- Side wall of the electronics body on top of a tracked robot; the same piece serves left and right.
- Datum: x from the robot's middle plane, y from midway along it, z from the floor.
- Hull: flat side at x = 80, M4 threads at z = 121.5, y = ±62 and ±164. The body needs about 1 mm of play over it; at assembly, packers at the screws fill this, and a bead of sealant closes the lap.
- Main track below: x = 85 to 129, top at z = 136.
- Swinging arm outside: from x = 131.5 outward, up to z = 222.
- End walls: inner faces at y = ±176, joined tight to this piece.
- Lid: underside at z = 230 on 1 mm shims and a foam gasket. M3 screws at x = 138.5, y = ±52 and ±156.
- Heat: two 2.5 mm soft pads under the electronics tray, whose underside is at z = 150, at x = 106, y = ±88.
- Load: a 40 N sideways push at z = 826 on the lid's mast.
- Dust and splashes.
- 100 a year.

The wall has to start narrow at the hull, pass over the main track and stay inside the swinging arm. One 2 mm sheet of 5052-H32 with three bends does this. The alloy bends at a 2 mm inside radius and welds well to the end walls.

The neck stands 1 mm off the hull, with 5 mm holes for the M4 screws. A shelf at z = 146 clears the track by 10 mm. Its upper face leaves 2 mm under the tray, which squeezes the pads by a fifth. The wall's outer face is at x = 130, 1.5 mm from the arm.

Above the arm's reach a lip turns out to x = 144 for gasket and lid, with 4.2 mm holes, three for press nuts and one for a screw from below. It runs on to y = ±190, round the corners.

The push makes 40 × 0.705 = 28 N m at the neck, or 170 N a side. Over the 47 mm shelf this bends the sheet with 34 MPa.

The part in CadQuery (millimetres):

```python
"""Body side. The right one; the left one is the same, turned round."""

import cadquery as cq

NECK_PLAY = 1
HULL_IN = 74
PLATE_T = 6
HULL_END = 175
HULL_OUT = HULL_IN + PLATE_T
SHEET_T, BODY_X, NECK_LOW, SHELF_Z, BODY_TOP, LIP_X, LIP_Y = 2, 130, 115, 146, 229, 144, 190
NECK_X, BODY_Y = HULL_OUT + NECK_PLAY + SHEET_T, HULL_END + NECK_PLAY + SHEET_T
NECK_SCREW_Y = (-164, -62, 62, 164)
NECK_SCREW_Z = 121.5
NECK_HOLE = 5
SIDE_HOLES = [(side * 138.5, y) for y in (-156, -52, 52, 156) for side in (-1, 1)]  # in the lip
PRESS_NUT = (6.3, 1.5, 4.2)  # M3: body, height, shank

face = [(NECK_X, NECK_LOW), (NECK_X, SHELF_Z), (BODY_X, SHELF_Z), (BODY_X, BODY_TOP - SHEET_T), (LIP_X, BODY_TOP - SHEET_T)]
back = [
    (NECK_X - SHEET_T, NECK_LOW),
    (NECK_X - SHEET_T, SHELF_Z + SHEET_T),
    (BODY_X - SHEET_T, SHELF_Z + SHEET_T),
    (BODY_X - SHEET_T, BODY_TOP),
    (LIP_X, BODY_TOP),
]
side = cq.Workplane("XZ").polyline(face + back[::-1]).close().extrude(BODY_Y - SHEET_T, both=True)

# each inside radius is the sheet's thickness
for inner, outer in ((face[1], back[1]), (back[2], face[2]), (face[3], back[3])):
    for (x, z), radius in ((inner, SHEET_T), (outer, 2 * SHEET_T)):
        side = side.edges("|Y").edges(cq.selectors.NearestToPointSelector((x, 0, z))).fillet(radius)

# the lip runs on round the corners, under the gasket
lip = cq.Workplane("XY", origin=(BODY_X + SHEET_T, 0, BODY_TOP - SHEET_T)).box(
    LIP_X - BODY_X - SHEET_T, 2 * LIP_Y, SHEET_T, centered=(False, True, False)
)
side = side.union(lip)

side = (
    side.copyWorkplane(cq.Workplane("YZ", origin=(NECK_X, 0, NECK_SCREW_Z)))
    .pushPoints([(y, 0) for y in NECK_SCREW_Y])
    .hole(NECK_HOLE, SHEET_T)
)
side = (
    side.copyWorkplane(cq.Workplane("XY", origin=(0, 0, BODY_TOP)))
    .pushPoints([(x, y) for x, y in SIDE_HOLES if x > 0])
    .hole(PRESS_NUT[2], SHEET_T)
)

result = side
```
